Datum: ground z = 0, robot's middle x = y = 0, x rearward; mm.

- Keeps a pool cleaner's battery, electronics and drive motors dry at 3 m depth. 30,000 a year.
- Lithium pack 96 × 140 × 56, 1.45 kg, centred at x = 75, underside z = 22. Allow 60 g in a drop; the walls must not feed a fire.
- A 42 mm motor enters from each flank at x = 137.1, z = 101.1. Its seal housing seats at y = ±138 on a 44 mm O-ring, with two 3.5 mm screws 32.5 off the axis, at 50°.
- Air pumps (27 dia) and valves (20 dia) stand at x = 49 and 89, y = ±108.
- Tray legs: x = 42 and 96, y = ±80, z = 30.5.
- Flat cover at z = 137.
- Hull floor z = 17; hull screw posts end at z = 132.8, at (6, ±80) and (189, ±112).
- Keep clear of the brush tunnel: radius 51.5 about x = 195, z = 44.6.

Water outside and lithium cells inside settle the material: flame-retardant PBT-GF30, injection moulded, with a slide on each flank for the motor port.

The walls are 3 mm. Across the 110 mm clear width of the floor, 0.03 MPa causes at most 0.5 × 0.03 × 110²/3² = 20 MPa, even without the ribs. The tail steps up in a slope that passes the brush tunnel by 1.4 mm.

Round the rim runs a 12 mm flange, 4.2 mm thick, with a gasket groove 3.4 mm wide and 2.2 mm deep. Twelve screw bosses stand outside the groove, so no screw hole can leak inward. Four ears on the same flange rest on the hull's posts and leave 0.5 mm under the floor.

A drop puts 1.45 × 60 × 9.81 = 850 N on the pack, so ribs prop it against the front and rear walls, and gussets on the floor hold its two ends. Low rings on the floor locate the air pumps and valves.

The part in build123d (millimetres):

```python
"""Dry box."""

import math
from build123d import *

DRAFT = 1  # degrees, on all moulded walls
FINE_DRAFT = 0.6  # on ribs, screw bosses and their holes, motor seats and ports
CORNER_R = 1.5
ROOT_R = 0.8
SIDES = (-1, 1)  # left, right


def polar(r, degrees):
    return r * math.cos(math.radians(degrees)), r * math.sin(math.radians(degrees))


def slope(degrees):
    return math.tan(math.radians(degrees))


def oblong(x0, x1, y0, y1, r=0):
    return [(x0, y0, r), (x1, y0, r), (x1, y1, r), (x0, y1, r)]


def figure(corners, grow=0.0):
    """The face inside corners (x, y, radius), grown outward all round."""
    points = [Vector(x, y) for x, y, _ in corners]
    hand = math.copysign(1, sum(a.cross(b).Z for a, b in zip(points, points[1:] + points[:1])))
    ends = []
    for k, (point, (_, _, r)) in enumerate(zip(points, corners)):
        come, go = (point - points[k - 1]).normalized(), (points[(k + 1) % len(points)] - point).normalized()
        turn = math.atan2(come.cross(go).Z, come.dot(go))
        outward = Vector(come.Y + go.Y, -come.X - go.X).normalized() * hand
        point = point + outward * (grow / math.cos(turn / 2))
        r = max(r + grow * hand * math.copysign(1, turn), 0.3) if r else 0
        reach = r * abs(math.tan(turn / 2))
        ends.append((point - come * reach, point + (go - come).normalized() * (r / math.cos(turn / 2) - r), point + go * reach, r, go))
    edges = []
    for (a, middle, b, r, go), following in zip(ends, ends[1:] + ends[:1]):
        assert (following[0] - b).dot(go) > 0, f"two corner radii run into each other at {b}"
        edges += [*([Edge.make_three_point_arc(a, middle, b)] if r else []), Edge.make_line(b, following[0])]
    face = Face(Wire(edges))
    return face if face.normal_at().Z > 0 else -face


def prism(corners, start, end, draft=DRAFT, grow=0.0, on=Plane.XY):
    """An outline drawn at the level start and extruded to end. It narrows on the way; a negative draft widens it."""
    if not draft:
        return Solid.extrude(on.offset(start) * figure(corners, grow), on.z_dir * (end - start))
    less = abs(end - start) * slope(draft)
    return Solid.make_loft([(on.offset(z) * figure(corners, g)).outer_wire() for z, g in ((start, grow), (end, grow - less))], ruled=True)


def peg(x, y, d, start, end, draft=DRAFT, on=Plane.XY):
    """A round boss, or the core pin of a hole: d at the level start, narrowing toward end."""
    base = Plane(on.from_local_coords((x, y, start)), on.x_dir, on.z_dir * math.copysign(1, end - start))
    length = abs(end - start)
    return Solid.make_cone(d / 2, d / 2 - length * slope(draft), length, base) if draft else Solid.make_cylinder(d / 2, length, base)


def inside_corners(builder, where=lambda at: True, hand=1):
    """The edges in which two faces meet in a sharp inside corner; where picks them by their middles."""
    beside, corners = {}, []
    for face in builder.faces():
        for edge in face.edges():
            beside.setdefault(edge, []).append(face)
    for edge, faces in beside.items():
        if len(faces) == 2 and where(at := edge @ 0.5) and hand * faces[0].normal_at(at).cross(faces[1].normal_at(at)).dot(edge % 0.5) < -0.3:
            corners.append(edge)
    return corners


def outside_corners(builder, where):
    return inside_corners(builder, where, -1)


def screw_boss(x, y, start, end, screw, on=Plane.XY):
    """A boss for a thread-forming screw, from its root at start to its free end."""
    return peg(x, y, 2 * screw + 0.4 + 2 * abs(end - start) * slope(FINE_DRAFT), start, end, FINE_DRAFT, on)


def pilot(x, y, mouth, floor, screw, on=Plane.XY):
    """The cored hole that a thread-forming screw cuts its thread in."""
    return peg(x, y, round(0.82 * screw, 1), mouth, floor, FINE_DRAFT, on)


def clearance(x, y, start, end, screw, on=Plane.XY):
    return peg(x, y, screw + 0.4, start, end, 0, on)


def mirrored(points):
    """Each point (x, y) on the left and on the right."""
    return [(x, side * y) for x, y in points for side in SIDES]


SMALL = 2.9
MEDIUM = 3.5
LEFT, AFT = Plane.XZ, Plane.YZ  # outlines (x, z) at levels -y; outlines (y, z) at levels x
TRACK_PITCH = 7
RUN_TEETH = 49
AXLE_X, AXLE_Z = RUN_TEETH * TRACK_PITCH / 2, 77
MODULE = 2
RING_TEETH, PINION_TEETH, BRUSH_TEETH = 56, 14, 16
PINION_ANGLE, BRUSH_ANGLE = 145, -54  # from the rear wheel's axis, from +x toward +z
PINION_OFF = polar(MODULE * (RING_TEETH - PINION_TEETH) / 2, PINION_ANGLE)
BRUSH_OFF = polar(MODULE * (RING_TEETH - BRUSH_TEETH) / 2, BRUSH_ANGLE)
DRIVE_X, DRIVE_Z = AXLE_X + PINION_OFF[0], AXLE_Z + PINION_OFF[1]
BRUSH_X, BRUSH_Z = AXLE_X + BRUSH_OFF[0], AXLE_Z + BRUSH_OFF[1]
FLOOR_Z = 14
HULL_WALL = 3
FLOOR_TOP = FLOOR_Z + HULL_WALL
BOX_SCREWS, BOX_RIM_Z, BOX_LUG_Z = mirrored([(6, 80), (189, 112)]), 137, 132.8  # the lugs belong to the box's flange
BOX_X0, BOX_X1, BOX_HALF, BOX_FLOOR_Z, BOX_STEP_X, BOX_SLOPE = 19, 167, 130, FLOOR_TOP + 0.5, 138, 28
BOX_R = CORNER_R + HULL_WALL
BOX = oblong(BOX_X0, BOX_X1, -BOX_HALF, BOX_HALF, BOX_R)
BOX_INSIDE_Z = BOX_FLOOR_Z + HULL_WALL
BOX_FLANGE = 12
GROOVE_W = 3.4
GROOVE_DEPTH = 2.2
GROOVE_OFF = 1.2
COVER_SCREWS = mirrored([*[(x, y) for x in (BOX_X0 - 7.5, BOX_X1 + 7.5) for y in (42, 120)], *[(x, BOX_HALF + 7.5) for x in (45, 97)]])
MOTOR_D = 42
MOTOR_Y = 138
HOUSING_R = 27
HOUSING_EAR_R = 32.5
HOUSING_EAR_ANGLE = 50
BATTERY_X = 75
BATTERY_Z = 22
BATTERY_L = 96
BATTERY_HALF = 70
BATTERY_PLAY = 0.6
HOLDER_YS, STOP_Z = (3 - BATTERY_HALF, 0, BATTERY_HALF - 3), 60  # the stops bear on the cells' holders
TRAY_LEGS = mirrored([(42, 80), (96, 80)])
TRAY_LEG_Z = BOX_INSIDE_Z + 10
AIR_Y = 108
AIR_PUMP_X = 49
AIR_PUMP_D = 27
VALVE_X = 89
VALVE_D = 20
HOUSING_EARS = [(DRIVE_X + x, DRIVE_Z + z) for x, z in (polar(HOUSING_EAR_R, HOUSING_EAR_ANGLE), polar(-HOUSING_EAR_R, HOUSING_EAR_ANGLE))]


def box_body(depth):
    """The box without its fittings; its tail steps up over the rear brush."""
    way = Vector(BRUSH_X - DRIVE_X, BRUSH_Z - DRIVE_Z).normalized()
    height = lambda x: DRIVE_Z + (BOX_SLOPE - depth - way.X * (x - DRIVE_X)) / way.Y
    step = BOX_STEP_X - depth
    corner = [(step - 1, 10, 0), (step, height(step), 0), (180, height(180), 0), (180, 10, 0)]
    with BuildPart() as body:
        add(prism(oblong(BOX_X0, BOX_X1, -BOX_HALF, BOX_HALF), BOX_RIM_Z, BOX_FLOOR_Z + depth, grow=-depth))
        add(prism(corner, -200, 200, 0, on=LEFT), mode=Mode.SUBTRACT)
        fillet(inside_corners(body), CORNER_R + depth)
        fillet(outside_corners(body, lambda at: at.Z < BOX_RIM_Z - 1), BOX_R - depth)
    return body.part


def drive_port(side):
    return peg(DRIVE_X, DRIVE_Z, MOTOR_D + 0.4, -side * (BOX_HALF - 6), -side * (MOTOR_Y + 2), -FINE_DRAFT, LEFT)


def ring_band(outline, middle, width, start, end, draft=0.0):
    """A band of that width along an outline, with its middle grown outward."""
    return prism(outline, start, end, draft, middle + width / 2) - prism(outline, start, end, -draft, middle - width / 2)


def battery_stops():
    """Ribs that stand between the pack and the box's walls, and gussets at its ends; 60 g on the pack stress them with 45 MPa."""
    reach, end = BATTERY_L / 2 + BATTERY_PLAY + 0.4, BATTERY_HALF + BATTERY_PLAY + 0.4
    ribs = [prism(oblong(x0, x1, y - 0.9, y + 0.9), STOP_Z, BOX_INSIDE_Z - 0.5, -FINE_DRAFT)
            for y in HOLDER_YS for x0, x1 in ((BOX_X0 + 3, BATTERY_X - reach), (BATTERY_X + reach, BOX_STEP_X - 2))]
    for side in SIDES:
        gusset = prism([(side * y, z, 0) for y, z in ((end - 2, STOP_Z), (end + 4, STOP_Z), (end + 23, BOX_FLOOR_Z + 1), (end - 2, BOX_FLOOR_Z + 1))], BOX_X0, BOX_X1, 0, on=AFT)
        ribs += [prism(oblong(x - 0.9, x + 0.9, *sorted((side * end, side * BOX_HALF))), STOP_Z, BOX_FLOOR_Z, -FINE_DRAFT) & gusset for x in (BATTERY_X - 17, BATTERY_X - 3, BATTERY_X + 11)]
    return ribs


def cup(d):
    """A ring on the floor that an air pump or valve of that diameter stands in; its root is rounded outside."""
    with BuildPart() as ring:
        add([peg(0, 0, d + 6.4, -1, 0, 0), peg(0, 0, d + 4.2, 0, 8)])
        fillet(inside_corners(ring), ROOT_R)
        add(peg(0, 0, d + 0.2, 0, 8, -DRAFT), mode=Mode.SUBTRACT)
    return ring.part


ears = [oblong(*sorted((x + math.copysign(5.5, x - BATTERY_X), min(max(x, BOX_X0), BOX_X1))), y - 11, y + 11, 4) for x, y in BOX_SCREWS]
with BuildPart() as box:
    add([box_body(0), prism(BOX, BOX_RIM_Z, BOX_LUG_Z, grow=BOX_FLANGE)])
    fillet(inside_corners(box), CORNER_R)
    add([*[prism(ear, BOX_RIM_Z, BOX_LUG_Z) for ear in ears], *[screw_boss(x, y, BOX_LUG_Z, BOX_RIM_Z - 13.5, MEDIUM) for x, y in COVER_SCREWS]])
    for side in SIDES:
        root, face = -side * (BOX_HALF - 2), -side * MOTOR_Y
        add(peg(DRIVE_X, DRIVE_Z, 2 * HOUSING_R - 3, root, face, FINE_DRAFT, LEFT))
        fillet(inside_corners(box, lambda at: abs(math.hypot(at.X - DRIVE_X, at.Z - DRIVE_Z) - HOUSING_R + 1.5) < 0.5), ROOT_R)
        add([screw_boss(x, z, root, face, MEDIUM, LEFT) for x, z in HOUSING_EARS])
        add([drive_port(side), *[pilot(x, z, face, face + side * 9.6, MEDIUM, LEFT) for x, z in HOUSING_EARS]], mode=Mode.SUBTRACT)
    add([box_body(HULL_WALL), ring_band(BOX, GROOVE_OFF, GROOVE_W, BOX_RIM_Z, BOX_RIM_Z - GROOVE_DEPTH),
         *[pilot(x, y, BOX_RIM_Z, BOX_RIM_Z - 11, MEDIUM) for x, y in COVER_SCREWS], *[clearance(x, y, BOX_RIM_Z, BOX_LUG_Z, MEDIUM) for x, y in BOX_SCREWS]], mode=Mode.SUBTRACT)
    add(battery_stops())
    fillet(inside_corners(box, lambda at: at.Z < STOP_Z - 1 and at.X > BATTERY_X - BATTERY_L / 2), ROOT_R)
    add([prism(oblong(BATTERY_X - 46, BATTERY_X + 46, y - 1.5, y + 1.5), BOX_INSIDE_Z, BATTERY_Z) for y in HOLDER_YS])
    for x, d in ((AIR_PUMP_X, AIR_PUMP_D), (VALVE_X, VALVE_D)):
        with Locations([(x, y, BOX_INSIDE_Z) for y in (-AIR_Y, AIR_Y)]):
            add(cup(d))
    add([screw_boss(x, y, BOX_INSIDE_Z, TRAY_LEG_Z, SMALL) - pilot(x, y, TRAY_LEG_Z, BOX_INSIDE_Z, SMALL) for x, y in TRAY_LEGS])

result = box.part
```
